Laser, inertial unit and mapping camera of an airborne scanner must keep their angles to one another, so one part carries all three and also joins the two halves of the box. The halves are tubes 86 x 104 mm, 4 mm apart, each opened out to 83.2 x 101.2 mm, with corners of radius 2, for a depth of 6.8; M2 screws enter 3.5 mm from their ends, in front two each through top and bottom at x ±22 from the centre, and behind two through each side at z ±23. From the centre, the laser (190 g) takes M3 screws from behind at x ±18, z -23 and 1, and the inertial unit (60 g) at x ±17, z 27. The camera (160 g) is screwed on from behind at x ±28, z -12 and 4. Four M3 pillars for the scan motor stand in front at x ±33.5, z -24 and 32. Cables and cooling air must pass through. Yearly need: 1,000.

Three instruments referred to one another want one stiff, flat plate, so the chassis is milled from solid 6061-T6. A bent or screwed-up frame would add bends or joints between them.

The plate is 4 mm thick and fills the gap between the box halves, 0.3 mm inside their outline. On each face a lip 6.5 mm long and 4.5 thick enters the tube with 0.1 mm of play. The lips stiffen the plate's edge and give the M2 screws their thread.

Camera and pillars screw into M3 threads through the full 4 mm. Laser and inertial unit are held from behind, where the camera has to lie flat, so their screws are countersunk; the heads take about 1.7 mm and leave 2.3 under them.

Two slots pass cables and air: 44 x 7 mm near the top and 56 x 12 near the bottom, clear of every screw.

CAD program (build123d, mm):

```python
"""Scanner chassis. The plate between the housings, which carries scanner, camera and inertial unit.

x and z run from the box's centre, z up; the front faces -y, and the plate lies at y = -108 to -104."""

import math
from build123d import *

M3_CLEAR = 3.4
SINK_D = 6.72
BOX_W = 86
BOX_H = 104
BOX_WALL = 1.8
BOX_CORNER = 2.5
BOX_FRONT, BOX_SEAM, BOX_REAR = -262, (-108, -104), -14
COVER_T = 3
LIP_L = 6.5
LIP_W = 4.5
LIP_PLAY = 0.1
LIP_SCREW = 3.5
LIP_SCREW_X = 22
LIP_SCREW_Z = 23
SEAT_WALL = 1.4
SEAT_CORNER = 2
PILLARS = [(x, z) for x in (-33.5, 33.5) for z in (-24, 32)]
LASER_SCREWS = [(x, z) for x in (-18, 18) for z in (-23, 1)]
IMU_SCREWS = [(-17, 27), (17, 27)]
MAPPER_SCREWS = [(x, z) for x in (-28, 28) for z in (-12, 4)]
CHASSIS_PORTS = [(0, 41, 44, 7), (0, -37, 56, 12)]  # x, z, width, height
FORE = (0, -1, 0)
AFT = (0, 1, 0)
CUT = Mode.SUBTRACT


def tan(angle):
    return math.tan(math.radians(angle))


def front(y):
    """The upright plane at y, seen from in front: its axes are x and z, and it faces forward."""
    return Plane.XZ.offset(-y)


def rounded(width, height, corner, at=(0, 0)):
    with BuildSketch() as sketch, Locations(at):
        if corner >= min(width, height) / 2:
            SlotOverall(max(width, height), min(width, height), rotation=90 * (height > width))
        else:
            RectangleRounded(width, height, corner)
    return sketch.sketch


def prism(sketch, plane, height, draft=0, edge=0):
    """The sketch raised from the plane (sunk, if height is negative), narrowing by draft, its far edge rounded."""
    face = plane * sketch.face()
    way = plane.z_dir * math.copysign(1, height)
    with BuildPart() as part:
        extrude(face if face.normal_at().dot(way) > 0 else -face, amount=abs(height), taper=draft)
        if edge:
            fillet(part.faces().sort_by(Axis(plane.origin, way))[-1].edges(), edge)
    return part.part


def peg(at, along, d, length, draft=0):
    """A round pin or hole of diameter d at its root."""
    plane = Plane(at, z_dir=along)
    return Solid.make_cone(d / 2, d / 2 - length * tan(draft), length, plane) if draft else Solid.make_cylinder(d / 2, length, plane)


BOX_TOP = BOX_H / 2
FRONT_HOUSING, REAR_HOUSING = (BOX_FRONT + COVER_T, BOX_SEAM[0]), (BOX_SEAM[1], BOX_REAR - COVER_T)


def box_section(inset=0, corner=None):
    return rounded(BOX_W - 2 * inset, BOX_H - 2 * inset, corner or BOX_CORNER - inset)


def lip_screws(y, sideways=False):
    """(point on the housing, way in) of the four screws that hold a housing to a lip."""
    if sideways:
        return [((s * BOX_W / 2, y, z), (-s, 0, 0)) for s in (1, -1) for z in (-LIP_SCREW_Z, LIP_SCREW_Z)]
    return [((x, y, s * BOX_TOP), (0, 0, -s)) for s in (1, -1) for x in (-LIP_SCREW_X, LIP_SCREW_X)]


CHASSIS_FRONT_SCREWS = lip_screws(FRONT_HOUSING[1] - LIP_SCREW)
CHASSIS_REAR_SCREWS = lip_screws(REAR_HOUSING[0] + LIP_SCREW, True)


def lip_outline():
    return box_section(SEAT_WALL + LIP_PLAY, SEAT_CORNER)


def lip_pocket():
    return box_section(SEAT_WALL + LIP_PLAY + LIP_W, 5.5)


def lip_taps(screws):
    return [peg(at, along, 2, BOX_WALL + LIP_W + 1) for at, along in screws]


def chassis_ports():
    return [rounded(w, h, 3.2, (x, z)) for x, z, w, h in CHASSIS_PORTS]


y0, y1 = BOX_SEAM
with BuildPart() as part:
    add(prism(box_section(0.3), front(y1), y1 - y0))
    for y, outward in ((y0, 1), (y1, -1)):
        add(prism(lip_outline(), front(y), outward * LIP_L))
        add(prism(lip_pocket(), front(y), outward * LIP_L), mode=CUT)
    add([prism(port, front(y1), y1 - y0) for port in chassis_ports()], mode=CUT)
    add([peg((x, y0, z), AFT, 3, y1 - y0) for x, z in PILLARS + MAPPER_SCREWS], mode=CUT)
    for x, z in LASER_SCREWS + IMU_SCREWS:
        add([peg((x, y0, z), AFT, M3_CLEAR, y1 - y0), peg((x, y1, z), FORE, SINK_D, 2, 45)], mode=CUT)
    add(lip_taps(CHASSIS_FRONT_SCREWS + CHASSIS_REAR_SCREWS), mode=CUT)

result = part.part
```
